- Job: hold a bevel pair at the lower end of a brush cutter's tube.
- Datum: the point where the axes cross. The spindle is vertical; the tube rises toward -x, at 60 degrees to the spindle's upper end.
- Spindle bearings: 32 x 10 mm from -17 to -7; 22 x 7 mm from 22 to 29. Gear: radius 12.9 mm, between them.
- Pinion bearings, along the tube: 24 x 6 mm from 26 and from 42, kept by a 24 mm circlip at 48. Pinion: radius 9.9 mm.
- Tube: 26 mm across, starting at 56. It has a 6 mm hole in its +y side at 75 for an M5 locating screw, and must come off for service.
- Below: a cup on three M5 screws, evenly spaced from +x, 28 mm from the axis, on the face at -17. A locking pin enters there through the cup's 4.5 mm hole at x 21, y -9.
- Grease is topped up from outside.
- Load: 6 N m in, 8.1 N m out, in a jam. Knocks, wet grass.
- 60,000 a year.

Both bores must stay true to each other under knocks, so this is one casting in A356. It is gravity die cast over a sand core that forms both bores, and the bearing seats are then machined.

Walls are about 3.3 to 4.3 mm. The gear chamber has a radius of 13.8 mm, 0.9 mm clear of the gear, and the pinion's has 11 mm.

The tube enters 32 mm. A 2 mm saw cut under that socket, with lugs for an M5 pinch screw, lets it close on the tube. The cut ends at about 57, some 9 mm clear of the upper pinion bearing, so pinching doesn't distort its seat. The locating screw has its own boss on the side.

The lower face spreads into a three-cornered flange, with a corner at each of the cup's screws. The locking pin's hole runs through the flange. An M6 hole in the side takes the grease and its plug screw.

The part in FreeCAD (millimetres):

```python
"""Gear housing."""

from math import cos, radians, sin, tan
import FreeCAD as App
import Part
from FreeCAD import Vector

CLEAR = {4: 4.5, 5: 5.5, 6: 6.6, 8: 9}
BEARINGS = {608: (8, 22, 7), 6201: (12, 32, 10), 6202: (15, 35, 11), 6901: (12, 24, 6)}  # ISO 15: bore, outside, width
TIGHT = 0.005  # on the radius of a bearing's seats: m5 and M7
SEATS = {number: outside - 2 * TIGHT for number, (_, outside, _) in BEARINGS.items()}
SLOPE = 30
TUBE_D = 26
TUBE_START = 56
PINCH_DROP, PINCH_HALF, LOCATOR_SEAT, SLIT = 20, 10, 20, 2
PINION_BEARINGS = (26, 42)
PINION_CLIP = 48
HEAD_MOUTH, HEAD_SCREWS_AT, HEAD_FACE, HEAD_TOP, TOP_BEARING = 88, 75, -17, 34, 22
SPINDLE_TOP, SPINDLE_COLLAR = TOP_BEARING + BEARINGS[608][2], HEAD_FACE + BEARINGS[6201][2]
GREASE_Z, GREASE_SEAT, HEAD_SLIT, SAW_D = 4, 20, (-35, 83), 63
CUP_SCREWS = [(28 * cos(radians(a)), 28 * sin(radians(a))) for a in (0, 120, 240)]
LOCK_HOLE, LOCK_D = (21, -9), 4.5
DRAFT = tan(radians(2))
X, Y, Z = Vector(1, 0, 0), Vector(0, 1, 0), Vector(0, 0, 1)


def polar(r, angle, about=(0, 0)):
    return about[0] + r * cos(radians(angle)), about[1] + r * sin(radians(angle))


def along_tube(shape):
    """Tilts a shape about the y axis, so that its z axis runs up the tube."""
    return shape.rotated(Vector(0, 0, 0), Y, SLOPE - 90)


def turn(*profile, rounded=(), radius=2):
    """Revolves (radius, height) points about the z axis, with the rounded ones filleted."""
    points = [Vector(r, 0, z) for r, z in profile]
    edges = []
    start = points[0]
    for i in range(1, len(points)):
        corner = points[i]
        if profile[i] in rounded:
            back = (points[i - 1] - corner).normalize()
            ahead = (points[(i + 1) % len(points)] - corner).normalize()
            half = back.getAngle(ahead) / 2
            first = corner + back * (radius / tan(half))
            last = corner + ahead * (radius / tan(half))
            middle = corner + (back + ahead).normalize() * (radius / sin(half) - radius)
            edges.append(Part.LineSegment(start, first).toShape())
            edges.append(Part.Arc(first, middle, last).toShape())
            start = last
        else:
            edges.append(Part.LineSegment(start, corner).toShape())
            start = corner
    edges.append(Part.LineSegment(start, points[0]).toShape())
    return Part.Face(Part.Wire(edges)).revolve(Vector(0, 0, 0), Z, 360)


HEAD_GROOVE = (25.2, PINION_CLIP, PINION_CLIP + 1.3)


def gear_room():
    """The two bores of the gear housing."""
    lower, upper, pinion, tube = (d / 2 for d in (SEATS[6201], SEATS[608], SEATS[6901], TUBE_D))
    spindle_bore = turn((0, HEAD_FACE), (lower, HEAD_FACE), (lower, SPINDLE_COLLAR), (13.8, SPINDLE_COLLAR), (13.8, TOP_BEARING),
                        (upper, TOP_BEARING), (upper, SPINDLE_TOP), (8, SPINDLE_TOP), (8, 30.5), (0, 30.5))
    groove_d, groove_start, groove_end = HEAD_GROOVE
    tube_bore = turn((0, 8), (11, 12), (11, PINION_BEARINGS[0]), (pinion, PINION_BEARINGS[0]),
                     (pinion, groove_start), (groove_d / 2, groove_start), (groove_d / 2, groove_end), (pinion, groove_end),
                     (pinion, TUBE_START), (tube, TUBE_START), (tube, HEAD_MOUTH), (0, HEAD_MOUTH))
    return spindle_bore.fuse(along_tube(tube_bore))


def lug_outline(y, r):
    """The slot-shaped section of the pinch lugs at y."""
    outer, inner, z = -PINCH_DROP, -PINCH_DROP + 10, HEAD_SCREWS_AT
    return Part.Wire([
        Part.Arc(Vector(inner, y, z + r), Vector(inner + r, y, z), Vector(inner, y, z - r)).toShape(),
        Part.LineSegment(Vector(inner, y, z - r), Vector(outer, y, z - r)).toShape(),
        Part.Arc(Vector(outer, y, z - r), Vector(outer - r, y, z), Vector(outer, y, z + r)).toShape(),
        Part.LineSegment(Vector(outer, y, z + r), Vector(inner, y, z + r)).toShape(),
    ])


def gear_housing_form():
    # three-cornered flange
    flange, *others = [
        Part.makeCylinder(86, 12, Vector(*polar(-62, angle), HEAD_FACE))
        for angle in (60, 180, 300)
    ]
    for other in others:
        flange = flange.common(other)
    corners = [e for e in flange.Edges if e.BoundBox.ZLength > 11 and e.BoundBox.XLength < 0.1 and e.BoundBox.YLength < 0.1]
    flange = flange.makeFillet(6, corners)
    roof = Part.Face(Part.makePolygon([
        Vector(-40, y, z)
        for y, z in ((40, HEAD_FACE), (40, -10.8), (0, -9.4), (-40, -10.8), (-40, HEAD_FACE), (40, HEAD_FACE))
    ])).extrude(X * 80)
    flange = flange.common(roof)

    body = turn((0, -12), (20, -12), (19.5, -5), (17.3, -3), (17.3, 24), (15, 26),
                (15, HEAD_TOP), (0, HEAD_TOP + 0.6),
                rounded=((19.5, -5), (17.3, 24), (15, HEAD_TOP)), radius=2)

    tube = turn((0, 6), (15, 10), (15.5, 36), (16.3, 37), (16.3, 58), (17.2, 60), (17.2, HEAD_MOUTH), (0, HEAD_MOUTH))

    # pinch lugs
    reach = PINCH_HALF + 0.5
    end_r = 14 / 2 - reach * DRAFT
    lugs = Part.makeLoft([lug_outline(-reach, end_r), lug_outline(0, 14 / 2), lug_outline(reach, end_r)], True, True)
    locator_boss = Part.makeCone(13 / 2, 13 / 2 - LOCATOR_SEAT * DRAFT, LOCATOR_SEAT, Vector(0, 0, HEAD_SCREWS_AT), Y)
    grease_boss = Part.makeCone(14 / 2, 14 / 2 - GREASE_SEAT * DRAFT, GREASE_SEAT, Vector(0, 0, GREASE_Z), -Y)

    form = flange.fuse(body)
    for part in (along_tube(tube), along_tube(lugs), along_tube(locator_boss), grease_boss):
        form = form.fuse(part)
    return form.removeSplitter()


pinch, locator = [(-PINCH_DROP, HEAD_SCREWS_AT)], [(0, HEAD_SCREWS_AT)]

across = [Part.makeCylinder(SAW_D / 2, SLIT, Vector(HEAD_SLIT[0], -SLIT / 2, HEAD_SLIT[1]), Y)]
across += [Part.makeCylinder(5 / 2, 25, Vector(x, 0, z), Y) for x, z in pinch + locator]
across += [Part.makeCylinder(CLEAR[5] / 2, 25, Vector(x, 0, z), -Y) for x, z in pinch]
across += [Part.makeCylinder(10 / 2, 25 - PINCH_HALF, Vector(x, -PINCH_HALF, z), -Y) for x, z in pinch]

holes = [along_tube(hole) for hole in across]
holes.append(Part.makeCylinder(6 / 2, 25, Vector(0, 0, GREASE_Z), -Y))
holes += [Part.makeCylinder(5 / 2, -8 - HEAD_FACE, Vector(x, y, HEAD_FACE)) for x, y in CUP_SCREWS]
holes.append(Part.makeCylinder(LOCK_D / 2, -8 - HEAD_FACE, Vector(*LOCK_HOLE, HEAD_FACE)))

result = gear_housing_form().cut(gear_room())
for hole in holes:
    result = result.cut(hole)
result = result.removeSplitter()
Part.show(result)
```
